Coils are wound tightly round the twelve poles of a motor stator. At each end of the steel stack the wire turns over sharp stamped edges. This part lies on the end face and keeps wire and steel apart.

- Stack, from the motor axis: bore 70.3 mm; poles 9 mm wide, 30° apart; slots from radius 37 to 44.5 mm with 0.8 mm corners and a 4.2 mm mouth toward the bore.
- Slot linings pass through the part and stand 2.5 mm out of the stack. The first turns fold their ends over it.
- The stack's bore is ground after winding; the wheel must not touch this part.
- The housing round the coil ends has a 95 mm bore.
- The winding needle must still pass through the slot mouths.
- Temperature up to 130 °C.
- 800 a year.

One ring serves all twelve poles, so the fitter places a single piece at each end. It repeats the stack's slots and mouths exactly; the linings slide through and the needle keeps its way in.

The sheet is 2 mm PET. That lifts the wire well clear of the stamped edge and leaves 0.5 mm of lining to fold over as a cuff. It must be crystalline PET, which stands the 130 °C as a peak and about 100 °C for years; the clear, amorphous sheet softens near 75 °C and would let the wire sink toward the steel.

The outside is 94 mm, 0.5 mm a side inside the housing. It leaves a rim 2.5 mm wide behind the slots, which ties the poles together. The bore is 71.4 mm, so the edge stays 0.55 mm behind the ground teeth and needs no tooth form. A strip 1.3 mm wide still covers the pole tips, next to the innermost turns.

At 800 a year it is laser cut from sheet, which needs no mould.

CAD program (CadQuery, mm):

```python
"""Outer insulator."""

import math
import cadquery as cq

POLES = 12
POLE_ANGLE = 360 / POLES
ROTOR_D = 70
AIR_GAP = 0.15
OUTER_BORE = ROTOR_D + 2 * AIR_GAP
SLOT_CORNER = 0.8
OUTER_SLOT = dict(neck=9, shoe=37, yoke=44.5, mouth=4.2)  # width of a pole, the slot's two ends from the axis, its opening
INSULATOR_T = 2
OUTER_INSULATOR = (94, 71.4)


def slot_half_width(slot, x):
    """Half the width, at x, of the slot that lies along +x between two parallel-sided poles."""
    lean = math.radians(POLE_ANGLE / 2)
    return x * math.tan(lean) - slot["neck"] / 2 / math.cos(lean)


def slot_corners(slot):
    near, far = min(slot["shoe"], slot["yoke"]), max(slot["shoe"], slot["yoke"])
    return [(x, side * slot_half_width(slot, x)) for x, side in ((near, -1), (far, -1), (far, 1), (near, 1))]


def cut_slots(body, slot, gap_d, thickness):
    opening = (
        cq.Workplane("XY")
        .center((slot["shoe"] + gap_d / 2) / 2, 0)
        .rect(abs(slot["shoe"] - gap_d / 2) + 1, slot["mouth"])
        .extrude(thickness)
    )
    cutter = (
        cq.Workplane("XY")
        .polyline(slot_corners(slot))
        .close()
        .extrude(thickness)
        .edges("|Z")
        .fillet(SLOT_CORNER)
        .union(opening)
    )
    for i in range(POLES):
        body = body.cut(cutter.rotate((0, 0, 0), (0, 0, 1), (i + 0.5) * POLE_ANGLE))
    return body


def end_insulator(slot, gap_d, d, bore, thickness):
    """The poles' outline without their teeth."""
    ring = cq.Workplane("XY").circle(d / 2).circle(bore / 2).extrude(thickness)
    return cut_slots(ring, slot, gap_d, thickness)


result = end_insulator(OUTER_SLOT, OUTER_BORE, *OUTER_INSULATOR, INSULATOR_T)
```
